A circuit breaker pole stays closed because this part, turning on a 2 mm pin, holds the tip of a catch that presses outward on it with 10 N. From the pin, with x toward the rail, y up and the pole off, the tip seats at (-4.8, -4.4), 6.5 mm out; it must let go when a 1 mm wire at (11.5, -1.2) pulls down 0.9 mm, or when a 4 mm wide striker pushes down at (16.6, -1.0). At (0.3, 7.7) couplers with 1.6 mm ends come in from either side, to within 1 mm of mid-pole, and a release should hardly move them at first; a return spring with a 4.3 mm bore sits round the pin and pushes there too, the contact carrier supports the part at (-3.1, -2.4), and the 1.5 mm contact arm beside it must not tilt; the arm lies at mid-pole and swings on a 2.8 mm peg at (8.3, -5.0), which reaches through this part's level. Required: 1.5 million a year.

Little force is available for tripping, so the hook must let go easily. Its face stands square to the radius: the catch's 10 N passes almost through the pin and leaves only friction, 10 x 0.2 x 6.5 = 13 Nmm at a coefficient of 0.2.

The wire's 0.9 mm becomes 0.9 x 6.5 / 11.5 = 0.5 mm at the hook, and that is the overlap I give it. The hook's shank is 1.3 x 2.5 mm. With the load 1 mm off its middle it sees 10 x 1 / 0.7 + 10 / 3.25 = 17 MPa, modest for moulded PBT-GF30.

A flat tail carries the wire's eye and ends in a round nose for the striker. Its broad cheek lies 0.15 mm from the contact arm and keeps it upright; a curved slot clears the arm's peg as the latch turns.

The coupler boss is 12 mm long, so it takes 5 mm of each coupler. Its 2.12 mm bore leaves their ends 0.5 mm of play, so that a release starts almost alone.

The model, in build123d:

```python
"""Latch."""

from math import atan2, copysign, degrees
from build123d import *

HEIGHT = 85
DRAFT = 0.6
TRIP_X = -37.5
DRUM_W = 10.4
PIVOT = Vector(-49, 40)
PIVOT_D = 2
HUB_R = 2.4
INNER, OUTER, HUB_END = 0.9, 3.4, DRUM_W / 2  # levels: carrier and latch lie to either side of the arm
LEAN = -47
HOOK_L = 6.5
ENGAGEMENT = 0.5
HOOK_BACK, HOOK_FACE = -1.6, -0.3
PLAY = 0.06
TRIP_LINK = dict(wire=1, span=19.4, legs=(3.3, 11.2))  # the wire that pulls the latch; as built the pole trips late on overload, and is then adjusted
ARM_AT = Vector(8.3, -5)
TRIP_EYE = Vector(TRIP_X - PIVOT.X, -1.2)
PADDLE_AT = Vector(16.6, -1.85)
COUPLER_AT, COUPLER_D, COUPLER_BOSS_R = Vector(7.7, 0).rotate(Axis.Z, 88), 2, 1.9
COUPLER_BOSS_END = 6  # reaches past the hub, so that the latch spring's leg stays on it
UNLATCH = 6


def heading(v):
    return degrees(atan2(v.Y, v.X))


def drafted(amount, mode=Mode.ADD, angle=DRAFT, root_r=0):
    """Extrudes the pending sketch with the mould's draft; root_r rounds a rib into the floor that it stands on."""
    solids = []
    for solid in extrude(amount=amount, dir=(0, 0, 1), mode=Mode.PRIVATE).solids():
        ends = solid.faces().filter_by(Plane.XY).sort_by(Axis.Z, reverse=amount < 0)
        root = Plane(ends[0].center(), z_dir=(0, 0, copysign(1, amount)))
        solid = solid.draft(solid.faces() - ends, root, angle)
        if root_r:
            floor = Solid.make_cylinder(HEIGHT, 1, root.offset(-1))
            solid += floor
            solid = solid.fillet(root_r, (solid.edges() - floor.edges()).group_by(Axis(root.origin, root.z_dir))[0]) - floor
        solids.append(solid)
    add(solids, mode=mode)


def blocks(*spans, mode=Mode.ADD):
    """Sketches rectangles, each (x0, x1, y0, y1)."""
    for x0, x1, y0, y1 in spans:
        with Locations(((x0 + x1) / 2, (y0 + y1) / 2)):
            Rectangle(x1 - x0, abs(y1 - y0), mode=mode)


def level(z):
    return Plane.XY.offset(z)


with BuildPart() as part:
    tooth = ENGAGEMENT - 0.2
    with BuildSketch(level(INNER)):
        Circle(HUB_R)
        Polygon((HOOK_BACK, 0), (HOOK_BACK, -HOOK_L - 1.9), (-0.8, -HOOK_L - 1.9), (tooth, -HOOK_L - 0.4), (tooth, -HOOK_L - 0.03),
                (HOOK_FACE, -HOOK_L - 0.03), (HOOK_FACE, 0), rotation=LEAN, align=None)  # hook
        Polygon((0, -2.2), (8, -2.6), (8, -9), (11, -9), (14, -3), PADDLE_AT - (0, 0.8), PADDLE_AT + (0, 0.8), (9, 1), (0, 1.6),
                align=None)  # tail, with a cheek that keeps the arm upright on its peg
        SlotArc(CenterArc((0, 0), ARM_AT.length, heading(ARM_AT) - 25, 27 + UNLATCH, mode=Mode.PRIVATE), 3.3, mode=Mode.SUBTRACT)
        SlotCenterPoint(COUPLER_AT / 2, COUPLER_AT, 3.2)
        with Locations(COUPLER_AT):
            Circle(COUPLER_BOSS_R)
        with Locations(PADDLE_AT):  # the striker hits this end first
            Circle(0.9)
    drafted(OUTER - INNER)
    with BuildSketch(level(INNER).rotated((0, 0, LEAN))):  # lies on the carrier's shoulder
        blocks((HOOK_BACK, HOOK_FACE, -5.2, -2.6))
    drafted(0.2 - 2 * INNER)
    with BuildSketch(level(INNER)), Locations(COUPLER_AT):
        Circle(COUPLER_BOSS_R)
    drafted(-INNER - COUPLER_BOSS_END)
    for at, top in [((0, 0), HUB_END), (COUPLER_AT, COUPLER_BOSS_END)]:
        with BuildSketch(level(OUTER)), Locations(at):
            Circle(COUPLER_BOSS_R - 0.05)
        extrude(amount=top - OUTER)
    for at, d in [((0, 0), PIVOT_D), (COUPLER_AT, COUPLER_D), (TRIP_EYE, TRIP_LINK["wire"])]:
        with Locations(at):
            Hole(d / 2 + PLAY)

result = part.part
```
